Each M6 bolt that fixes a power module to its heat sink passes through a 2.5 mm thick plastic flange, which would creep under the bolt's 4.2 kN. A piece in the flange's 8.45 mm hole has to carry that force to the copper baseplate directly beneath, which bears about 260 MPa. It must also hold the flange down against 100 N of cable pull, and stay in place while the flange is handled before assembly. The hole is open from above, and the bolt's washer is 12.5 mm in diameter. At four to a module, 200,000 are used each year.

At 200,000 a year a small ring with a collar is a job for cold heading. Brass C260 forms well and is nickel-plated afterwards.

The shank is 8.5 mm in diameter, 0.05 mm over the hole, measured on the mean diameter of a straight knurl that grips the plastic. It is 2.5 mm long, as the flange is thick, so the bolt's force goes to the baseplate. A 0.15 mm chamfer leads it in. With the 6.4 mm bore, that leaves a foot of 20.6 mm², which presses on the copper at about 200 MPa.

The collar, 9 mm in diameter and 0.8 mm thick, overlaps the flange by only 0.25 mm all round. That is 6.9 mm², or 14.5 MPa on the plastic at 100 N. It also stops the bush when it is pressed in from above.

The part in OpenSCAD (millimetres):

```openscad
// Bush. Pressed in from above. The shank takes the bolt's load to the baseplate, and the collar holds the flange down.

$fn = 96;

FIX_D = 6.4;
COLLAR_D = 9;
COLLAR_T = 0.8;
BUSH_D = 8.5;
BUSH_LEAD = 0.15;
BASE_T = 3;
FLANGE_Z = 5.5;

// The straight knurl in the flange is drawn plain
module bush() {
    shank_h = FLANGE_Z - BASE_T;
    rotate_extrude()
        polygon([
            [FIX_D / 2, 0],
            [BUSH_D / 2 - BUSH_LEAD, 0],
            [BUSH_D / 2, BUSH_LEAD],
            [BUSH_D / 2, shank_h],
            [COLLAR_D / 2, shank_h],
            [COLLAR_D / 2, shank_h + COLLAR_T],
            [FIX_D / 2, shank_h + COLLAR_T]
        ]);
}

bush();
```
